Four syringes are driven by air, each at its own pressure. Join their valves in one unit for the control box.

For each of the four channels:
- A regulator, foot 15 × 46 mm, M3 screws 38 apart, supplied through the middle of its foot. Its outlet is a tube on top.
- A feed valve and a vent valve, each with a foot 21 × 13 mm, M3 screws 14 apart across the long way, port in the middle. The feed valve takes the regulator's tube on top.
- A pressure transmitter, M5, 13 mm across.
- An M5 fitting for the syringe's tube.

Feed valve, vent valve, transmitter and syringe share one pressure. Supply: 0.6 MPa, filtered, through one M10 × 1 fitting. The unit stands on a 3 mm sheet floor, in an area of 140 × 140 mm including fittings, and is screwed down from below. 100 units a year.

Separate tees would add joints that can leak. One drilled block avoids them. It is milled from 6061-T6 flat bar, 100 × 110 × 16 mm, and anodised.

The 21 mm valve feet set the channel pitch at 24 mm. In each channel the regulator, feed valve, vent valve and transmitter stand in a line from front to back, with about 2 mm between the last three.

A 9 mm gallery, drilled from one side, feeds all four regulators. In 16 mm of thickness it keeps 3.5 mm of wall above and below. It stops 10 mm short of the far side, so it needs no plug.

Each channel has its own 4.2 mm gallery from the back edge. Ports of 2.8 mm drop into it from both valves and the transmitter, and its mouth takes the M5 fitting. So all four always see the same pressure.

Three M4 threads from below hold the block, placed clear of the galleries.

The part in build123d (millimetres):

```python
"""Manifold. One gallery feeds the four regulators. Each channel has a gallery of its own under its two valves and its transmitter."""

import itertools
from build123d import *

RIGHT = (1, 0, 0)
BACK = (0, 1, 0)
UP = (0, 0, 1)
DOWN = (0, 0, -1)


def both(half, middle=0):
    return middle - half, middle + half


def row(first, pitch, count):
    return [first + pitch * k for k in range(count)]


def grid(x, y, z):
    """Every point that these coordinates give; each is one value or several."""
    return list(itertools.product(*(c if isinstance(c, (tuple, list)) else (c,) for c in (x, y, z))))


def moved(place, points):
    return [tuple((place * Pos(p)).position) for p in points]


PITCH = {2: 0.4, 3: 0.5, 4: 0.7, 5: 0.8, 6: 1, 10: 1}
MANIFOLD_SIZE = (100, 110, 16)
MANIFOLD_SCREWS = grid(both(24), -48, 0) + grid(0, 48, 0)
AIR_CHANNELS, GALLERY_Y, VALVE_YS, TRANSMITTER_Y = row(-36, 24, 4), -25, (12, 27), 42
FITTING_THREAD = {5: 4, 10: 7}
REGULATOR_SCREWS, VALVE_SCREWS = grid(0, both(19), 0), grid(both(7), 0, 0)
SKETCH_PLANES = {"x": lambda at: Plane.YZ.offset(at), "y": lambda at: Plane.XZ.offset(-at), "z": lambda at: Plane.XY.offset(at)}
FROM_FACE = (Align.CENTER, Align.CENTER, Align.MAX)


def block(x, y, z, r=0, axis="z", mode=Mode.ADD):
    """A box between limits, with its edges along one axis rounded."""
    span, u, v = dict(x=(x, y, z), y=(y, x, z), z=(z, x, y))[axis]
    pad(axis, span, [(sum(u) / 2, sum(v) / 2)], abs(u[1] - u[0]), abs(v[1] - v[0]), r, mode)


def pad(axis, span, centres, w, h, r=0, mode=Mode.ADD):
    """A pattern of rounded rectangles, or slots, extruded over span."""
    with BuildSketch(SKETCH_PLANES[axis](min(span))) as sketch:
        with Locations(*centres):
            if r >= min(w, h) / 2:
                SlotOverall(max(w, h), min(w, h), rotation=90 * (h > w))
            elif r:
                RectangleRounded(w, h, r)
            else:
                Rectangle(w, h)
    extrude(sketch.sketch, abs(span[1] - span[0]), dir=dict(x=RIGHT, y=BACK, z=UP)[axis], mode=mode)


def on_face(points, way):
    return Locations(*(Plane(p, z_dir=way) for p in points))


def hole(points, way, d, depth, mouth=0):
    with on_face(points, way):
        Cylinder(d / 2, depth, align=FROM_FACE, mode=Mode.SUBTRACT)
        if mouth:
            Cone(d / 2, mouth / 2, (mouth - d) / 2, align=FROM_FACE, mode=Mode.SUBTRACT)


def tapped(points, way, m, depth):
    """A blind thread, drilled two pitches deeper."""
    hole(points, way, m, depth)
    hole(points, way, m - PITCH[m], depth + 2 * PITCH[m])


def shifted(points, *centres):
    return [p for centre in centres for p in moved(Pos(centre), points)]


w, d, h = MANIFOLD_SIZE
with BuildPart() as part:
    block(both(w / 2), both(d / 2), (0, h), 2)
    hole([(w / 2, GALLERY_Y, h / 2)], RIGHT, 9, w - 10)
    hole([(w / 2, GALLERY_Y, h / 2)], RIGHT, 10, FITTING_THREAD[10] + 2)  # M10 x 1 fitting
    hole(grid(AIR_CHANNELS, d / 2, 6), BACK, 4.2, d / 2 - VALVE_YS[0] + 3)
    hole(grid(AIR_CHANNELS, d / 2, 6), BACK, 5, FITTING_THREAD[5] + 2)  # M5 fittings
    hole(grid(AIR_CHANNELS, GALLERY_Y, h), UP, 2.8, h / 2)
    tapped(grid(AIR_CHANNELS, TRANSMITTER_Y, h), UP, 5, 5.2)
    hole(grid(AIR_CHANNELS, (*VALVE_YS, TRANSMITTER_Y), h), UP, 2.8, h - 6)
    tapped(shifted(REGULATOR_SCREWS, *grid(AIR_CHANNELS, GALLERY_Y, h)) + shifted(VALVE_SCREWS, *grid(AIR_CHANNELS, VALVE_YS, h)), UP, 3, 6.5)
    tapped(MANIFOLD_SCREWS, DOWN, 4, 6.5)

result = part.part
```
